Each stair sensor of a floor robot has an infrared emitter and a receiver, 5 mm either side of its centre, and each needs its own window that keeps dust out and bends the vertical beam so that the two cross on the floor. With heights from the floor, the windows hang in a shell roof between 16 and 18.5 mm, which may be cut open to suit; the circuit board's underside is at 25 mm, and an opaque wall 2 mm thick stands between the two. A window may reach 18 mm from the centre and 5 mm to either side of the line through the optics, and at three sensors a robot and 200,000 robots a year, 1.2 million are needed.

The beam must move 5 mm sideways on its way to the floor, about 17° off vertical. A prism moulded into the window does this, so both optics can stand upright on a flat board.

Polycarbonate is clear to infrared and moulds well. With an index of 1.58, an upper face sloped at 28° turns the beam by 17°. The prism is thickest toward the centre, which is the way the beam bends. Beyond it the floor of the window thins to 1.2 mm.

The lens part is 7.4 mm wide and drops through the roof to 15 mm above the floor. A wider collar, 9.6 mm, rests on the roof and rises 6.5 mm to the board, which clamps it without screws or glue. The collar is hollow to make room for the optic. One shape, turned half round, serves both emitter and receiver.

The part in CadQuery (millimetres):

```python
"""Cliff window. Two lie side by side in each pocket, one under the emitter and one under the receiver."""

import math
import cadquery as cq

WALL = 2.5
DRAFT = 1
CLIFF_LENS = (32, 7.4)
CLIFF_ROOF = 16
CLIFF_BOARD_Z = 25
CLIFF_BAFFLE, CLIFF_OPTICS, CLIFF_WEDGE = 2, 5, 28  # a prism under each optic turns its axis by 17 degrees, so that the two cross on the floor


def oblong(x0, x1, y0, y1, start, end):
    """A block from one level to another; its sides lean in by the draft."""
    return (
        cq.Workplane("XY", origin=((x0 + x1) / 2, (y0 + y1) / 2, start))
        .rect(x1 - x0, y1 - y0)
        .extrude(end - start, taper=DRAFT)
    )


def lean(height, draft=DRAFT):
    return height * math.tan(math.radians(draft))


def lens_outline():
    """Outline of the window's lens part, from the opaque wall outward."""
    x, y = CLIFF_LENS[0] / 2, CLIFF_LENS[1] / 2
    root = CLIFF_BAFFLE / 2 + 0.1
    return [(root, -y), (x - 4, -y), (x, -0.8), (x, 0.8), (x - 4, y), (root, y)]


seat, face, root, end = CLIFF_ROOF + WALL, CLIFF_ROOF - 1, CLIFF_BAFFLE / 2 + 0.1, CLIFF_LENS[0] / 2
thin = CLIFF_OPTICS + 1.8
prism = (
    cq.Workplane("XZ")
    .polyline([(0, face + 1.2 + lean(thin, CLIFF_WEDGE)), (thin, face + 1.2), (end, face + 1.2), (end, face), (0, face)])
    .close()
    .extrude(CLIFF_LENS[1], both=True)
)
hollow = (
    oblong(root + 1.1, end - 0.4, -3.5, 3.5, CLIFF_BOARD_Z, seat + 1)
    .union(oblong(root + 1.3, end - 4, -2.4, 2.4, seat + 1, face + 1))
    .cut(prism)
)
window = (
    cq.Workplane("XY", origin=(0, 0, seat))
    .polyline(lens_outline())
    .close()
    .extrude(face - seat, taper=DRAFT)
    .union(oblong(root, end + 1, -CLIFF_LENS[1] / 2 - 1.1, CLIFF_LENS[1] / 2 + 1.1, seat, CLIFF_BOARD_Z))
    .cut(hollow)
)

result = window
```
